A drone's electronics ride on a deck ahead of its front beam; 300 a year. Datum: middle of the beam's front face, at the deck's underside; x forward, y left, z up.

- Beam: M4 threads at y ±31, z 14 and 34
- Circuit board, M3: x 21 and 73, y ±61
- Modules, M3 from below: x 94 and 132, y 0; x 61 and 99, y ±108
- Camera beneath, M3: x 113, y ±42
- Hood pillars, M4: x 103, y ±136
- Chin cover, M4 screws from below: x 100, y ±72
- Aerials, M6: x 40, y ±78
- Cables through 10 mm grommets: x 82, y -26 and -42; x 19, y ±118

The covers leave y ±148 back to front as far as x = 117, narrowing to ±98 at x = 156. All told it carries 1.2 kg, centred at x = 90, and landings reach 3 g. The modules need cooling.

One sheet can be floor, bracket and heat sink, so I laser-cut it from 2 mm 5052, which bends without cracking and resists spray, and anodise it. The laser also puts every hole in place for nothing extra.

The rear edge turns up into a flange 80 mm wide and 42 mm high that lies on the beam, with four M4 screws. At 3 g the load bends it with 1.2 × 9.81 × 3 × 0.09 = 3.2 N·m. Over an 80 × 2 mm section that is 60 MPa, about a third of yield.

Two more flanges, 40 mm long, stand on the sides near the beam. All three bend the same way with a 2 mm inside radius. The front corners are cut off to follow the covers, and the side flanges stay 1 mm inside them.

The chin's screws come from below, where no spanner reaches the far side, so their holes are 5.4 mm for pressed-in nuts.

The model, in OpenSCAD:

```openscad
// Nose deck. X counts from the middle of the drone, 305 mm behind the beam's front face; y and z are those of the brief.

$fn = 96;
eps = 0.01;

ARM_Z = 585;
RAIL_W = 25;
BEAM_X = 292.5;
BEAM_OUT = BEAM_X + RAIL_W / 2;
SHEET_T = 2;
SHEET_R = 2;
SKIRT_Y = 152;
NOSE_PLAN = [[300, SKIRT_Y], [422, SKIRT_Y], [464, 98], [464, 0]];
CHIN_SCREW = [405, 72];
CAMERA_X = 418;
RADAR_LEAD = [324, 118];
RADIO_AT = [345, 78];
DECK_Z = 571;
DECK_SIDE = 143;
DECK_BACK = 40;
DECK_RISE = 42;
DECK_SCREWS = [for (y = [-31, 31], z = [0, 20]) [y, z]];
NOSE_POST = [408, 136];
BOARD_AT = [352, 0];
BOARD_HOLES = [52, 122];
MODULES = [
    [418, 0],     // Flight controller
    [385, 108],   // Power module
    [385, -108],  // RTK unit
];
MODULE_SCREW = 19;

DECK_REAR = BEAM_OUT + SHEET_T + SHEET_R;
BOARD_POSTS = [for (sx = [-1, 1], sy = [-1, 1])
    BOARD_AT + [sx * BOARD_HOLES[0] / 2, sy * BOARD_HOLES[1] / 2]];
MODULE_SCREWS = [for (m = MODULES, s = [1, -1]) [m[0] + s * MODULE_SCREW, m[1]]];
CAMERA_SCREWS = [for (s = [1, -1]) [CAMERA_X, s * 42]];
CAMERA_LEAD = [387, -26];
VIDEO_LEAD = [387, -42];
GROMMETS = [CAMERA_LEAD, VIDEO_LEAD, for (s = [1, -1]) [RADAR_LEAD[0], s * RADAR_LEAD[1]]];
GROMMET_D = 10;
// x, y, diameter
NOSE_HOLES = [
    for (p = concat(BOARD_POSTS, MODULE_SCREWS, CAMERA_SCREWS)) [p[0], p[1], 3.4],
    for (p = GROMMETS) [p[0], p[1], GROMMET_D],
    for (h = [[NOSE_POST, 4.5], [CHIN_SCREW, 5.4], [RADIO_AT, 6.5]], s = [1, -1])
        [h[0][0], s * h[0][1], h[1]],
];

// A flange that bends upward from the sheet's edge at x = 0 (X outward, underside at z = 0).
module bent_flange(width, rise, corner = 4) {
    lap = 1;  // runs into the sheet
    outer = SHEET_R + SHEET_T;
    step = 360 / $fn;
    intersection() {
        rotate([90, 0, 0])
            linear_extrude(width + 2, center = true)
                polygon([
                    [-lap, 0],
                    for (a = [-90 : step : 0]) [outer * cos(a), outer + outer * sin(a)],
                    [outer, rise + 1],
                    [SHEET_R, rise + 1],
                    for (a = [0 : -step : -90]) [SHEET_R * cos(a), outer + SHEET_R * sin(a)],
                    [-lap, SHEET_T],
                ]);
        translate([-lap - 1, 0, 0])
            rotate([90, 0, 90])
                linear_extrude(lap + outer + 2)
                    hull() {
                        translate([-width / 2, -1])
                            square([width, 2]);
                        for (s = [-1, 1])
                            translate([s * (width / 2 - corner), rise - corner])
                                circle(corner);
                    }
    }
}

module deck_outline(plan, corner = 5) {
    side_end = plan[1][0] - 2;
    nose = plan[2][0] - 6;
    nose_y = plan[2][1] - 3;
    back = DECK_REAR - 2 * corner;
    // only the front corners are round
    intersection() {
        offset(r = corner)
            offset(delta = -corner)
                polygon([
                    [back, -DECK_SIDE], [side_end, -DECK_SIDE], [nose, -nose_y],
                    [nose, nose_y], [side_end, DECK_SIDE], [back, DECK_SIDE],
                ]);
        translate([DECK_REAR, -DECK_SIDE - 1])
            square([nose - DECK_REAR + 1, 2 * DECK_SIDE + 2]);
    }
}

module deck_plate(plan, holes) {
    linear_extrude(SHEET_T)
        difference() {
            deck_outline(plan);
            for (h = holes)
                translate([h[0], h[1]])
                    circle(d = h[2]);
        }
}

module deck(plan, holes) {
    difference() {
        union() {
            deck_plate(plan, holes);
            translate([DECK_REAR, 0, 0])
                rotate([0, 0, 180])
                    bent_flange(2 * DECK_BACK, DECK_RISE);
            for (s = [1, -1])
                translate([DECK_REAR + 22, s * DECK_SIDE, 0])
                    rotate([0, 0, 90 * s])
                        bent_flange(40, DECK_RISE);
        }
        for (p = DECK_SCREWS)
            translate([BEAM_OUT - eps, p[0], ARM_Z + p[1] - DECK_Z])
                rotate([0, 90, 0])
                    cylinder(d = 4.5, h = SHEET_T + 2 * eps);
    }
}

deck(NOSE_PLAN, NOSE_HOLES);
```
